All supplies of a palletizing robot enter through a window in the back of its cast base, 196 mm wide and 96 mm high. We need the panel that closes this window and holds three electrical sockets and an air union, with threads of M50, M25, M16 and M20. Their nuts measure 56, 31, 22 and 26 mm across flats. From the window's centre, the base has M6 threads at ±107 mm across by ±57 mm up, and two more at ±57 mm on the centre line. The machined face round the window is 150 mm high, 256 mm wide at the top and 266 mm at the foot, and a 2 mm rubber gasket lies on it. The sockets are pushed in from behind, on a finished harness. Expect dust and daily tugs on the plugs; the volume is 300 a year.

Four round holes and six screw holes in a flat panel suit laser-cutting, which needs no tool at 300 a year. The sheet is 3 mm DC01, tumbled to take the sharpness off the edges and then painted. One of the sockets carries 400 V, and paint and gasket part the panel from the earthed base, so without an earth of its own a chafed wire behind it could make it live. The six screws can't be trusted to earth it: they go in with thread locker, and the rubber under the panel slackens their grip in time. So an M6 × 16 stud is welded to the inner face after tumbling, 35 mm below the centre of the M25 hole, where it clears the sockets and the gasket. The stud and a spot 14 mm across round it are masked from the paint. The harness's designer is asked for a 4 mm² green-yellow wire from the stud to the earth screw inside the base, its ring held on the stud by a lock nut over a serrated washer. The two lie 250 mm apart; the wire should be 400 mm long, so that it can be joined before the sockets go in, while the panel is held off the base.

At 232 × 132 mm the panel overlaps the window by 18 mm on every side. The screws run down the middle of that band, so the gasket has rubber on both sides of each. The middle pair halves the long span from 214 to 107 mm, which keeps the pressure on the gasket more even.

The four connectors stand in one row at −52, 10, 48 and 80 mm. Each hole is 0.4 mm over its thread. The narrowest web between holes is 13.6 mm. All four stay inside the window, so their bodies pass freely into the base.

The model, in build123d:

```python
"""Socket plate."""

from typing import NamedTuple
from build123d import *

LEFT, RIGHT, BACK, FRONT, UP, DOWN = (1, 0, 0), (-1, 0, 0), (0, 1, 0), (0, -1, 0), (0, 0, 1), (0, 0, -1)
PITCH = {3: 0.5, 4: 0.7, 5: 0.8, 6: 1, 8: 1.25, 10: 1.5, 12: 1.75, 16: 2, 20: 2.5, 24: 3}
CLEARANCE = {3: 3.4, 4: 4.5, 5: 5.5, 6: 6.6, 8: 9, 10: 11, 12: 13.5, 16: 17.5, 24: 26}
STOCK = 3  # left on castings wherever they are machined


def facing(origin, way):
    """The plane at origin that looks along way; on an upright face its y points up."""
    across = {LEFT: BACK, RIGHT: FRONT, BACK: RIGHT, FRONT: LEFT, UP: LEFT, DOWN: LEFT}[way]
    return Plane(origin, across, way)


def corners(across, along):
    return tuple((sx * across / 2, sy * along / 2) for sx, sy in ((1, 1), (-1, 1), (-1, -1), (1, -1)))


class Seat(NamedTuple):
    """A round machined face: all that stands on plane is taken off, round a cored hole or a boss."""
    name: str
    plane: Plane
    d: float
    hole: float = 0
    high: float = STOCK
    boss: float = 0


class Flat(NamedTuple):
    """An oblong machined face, centred on plane."""
    name: str
    plane: Plane
    across: float
    along: float
    radius: float = 10
    high: float = STOCK


class Bore(NamedTuple):
    """A bore below plane with a lead-in, opened from a smaller hole."""
    name: str
    plane: Plane
    d: float
    depth: float
    hole: float = 0
    lead: float = 0.8


class Holes(NamedTuple):
    """Holes below plane; kind is through, blind, reamed, dowel (blind and reamed) or counterbore."""
    plane: Plane
    points: tuple
    d: float
    depth: float
    kind: str = "through"


class Taps(NamedTuple):
    """Tapped holes below plane, drilled three pitches deeper than the thread."""
    plane: Plane
    points: tuple
    m: float
    depth: float
    fine: float = 0

    @property
    def pitch(self):
        return self.fine or PITCH[self.m]


class Bolts(NamedTuple):
    """A screwed joint: plane is the tapped face and looks toward the heads, grip is what they clamp under their washers."""
    plane: Plane
    points: tuple
    m: int
    grip: float
    length: int
    kind: str = "ISO4762"
    washer: float = 0

    def tapped(self, depth=None):
        return Taps(self.plane, self.points, self.m, depth or self.length - self.grip - self.washer + 2 * PITCH[self.m])

    def clear(self, plane=None, sunk=0):
        return Holes((plane or self.plane).offset(self.grip + sunk), self.points, CLEARANCE[self.m], self.grip + sunk)


SOCKET_HOUSE = (-128, 128, 240, 400)
SOCKET_FACE = facing((0, SOCKET_HOUSE[3], 75), BACK)
SOCKET_PLATE, SHEET = (232, 132), 3
GASKET = 1.6
SOCKET_BOLTS = Bolts(SOCKET_FACE, corners(214, 114) + ((0, 57), (0, -57)), 6, SHEET + GASKET, 16)
BASE_SOCKETS = {"Power socket": ((-52, 0), 50), "Signal socket": ((10, 0), 25), "User socket": ((48, 0), 16), "Air inlet": ((80, 0), 20)}  # place, thread
EARTH_STUD, EARTH_STUD_D, EARTH_STUD_LONG = (10, -35), 6, 16  # welded to the inner face, z = 0; it and a spot 14 across stay free of paint


def outline(points):
    """A face through points (x, y) or (x, y, corner radius), looking up."""
    if sum(a[0] * b[1] - b[0] * a[1] for a, b in zip(points, [*points[1:], points[0]])) < 0:
        points = points[::-1]
    face = Face(Wire.make_polygon([p[:2] for p in points]))
    for x, y, radius in (p for p in points if len(p) == 3):
        face = face.fillet_2d(radius, [face.vertices().sort_by_distance((x, y, 0))[0]])
    return face


def oblong(x0, x1, y0, y1, radius=0):
    return outline([(x, y, radius)[:3 if radius else 2] for x, y in ((x0, y0), (x1, y0), (x1, y1), (x0, y1))])


def centred(across, along, radius=0):
    return oblong(-across / 2, across / 2, -along / 2, along / 2, radius)


def pad(face, z0, z1, plane=Plane.XY, taper=0, mode=Mode.ADD):
    """Extrudes face from z0 to z1 along the plane's normal."""
    start = plane.offset(z0) * face
    return extrude(start if z1 > z0 else -start, abs(z1 - z0), taper=taper, mode=mode)


def sleeve(inside, outside, z0, z1):
    return [(inside / 2, z0), (outside / 2, z0), (outside / 2, z1), (inside / 2, z1)]


def hole_profile(cut):
    """Half the section of what a cut takes away."""
    if isinstance(cut, Seat):
        return sleeve(cut.boss, cut.d, 0, cut.high + 0.5)
    if isinstance(cut, Taps):
        core, end = (cut.m - cut.pitch) / 2, -cut.depth - 3 * cut.pitch
        return [(0, 0.5), (cut.m / 2, 0.5), (cut.m / 2, -cut.depth), (core, -cut.depth), (core, end), (0, end - 0.6 * core)]
    r = cut.d / 2
    if isinstance(cut, Bore):
        return [(0, 0.5), (r + cut.lead, 0.5), *([(r + cut.lead, 0), (r, -cut.lead)] if cut.lead else []), (r, -cut.depth), (0, -cut.depth)]
    point, past = 0.6 * r * (cut.kind in ("blind", "dowel")), 0.5 * (cut.kind in ("through", "reamed"))
    return [(0, 0.5), (r, 0.5), (r, -cut.depth - past), (0, -cut.depth - past - point)]


def machine(*cuts):
    """Takes faces, bores and holes out of the part that is being built."""
    tools = []
    for cut in cuts:
        if isinstance(cut, Flat):
            tool = Solid.extrude(centred(cut.across, cut.along, cut.radius), (0, 0, cut.high + 0.5))
        else:
            tool = Solid.revolve(Plane.XZ * outline(hole_profile(cut)), 360, Axis.Z)
        tools += [cut.plane * Pos(x, y) * tool for x, y in (cut.points if isinstance(cut, (Holes, Taps)) else [(0, 0)])]
    if tools:
        add(tools, mode=Mode.SUBTRACT)


def plate(face, thick, *cuts):
    with BuildPart() as piece:
        pad(face, 0, thick)
        machine(*cuts)
    return piece.part


def through(points, d, thick, kind="through"):
    return Holes(Plane.XY.offset(thick), tuple(points), d, thick, kind)


with BuildPart() as panel:
    add(plate(centred(*SOCKET_PLATE, 8), SHEET, through(SOCKET_BOLTS.points, CLEARANCE[6], SHEET), *[through([place], d + 0.4, SHEET) for place, d in BASE_SOCKETS.values()]))
    pad(Pos(*EARTH_STUD) * Face(Wire.make_circle(EARTH_STUD_D / 2)), -EARTH_STUD_LONG, 0)

result = panel.part
```
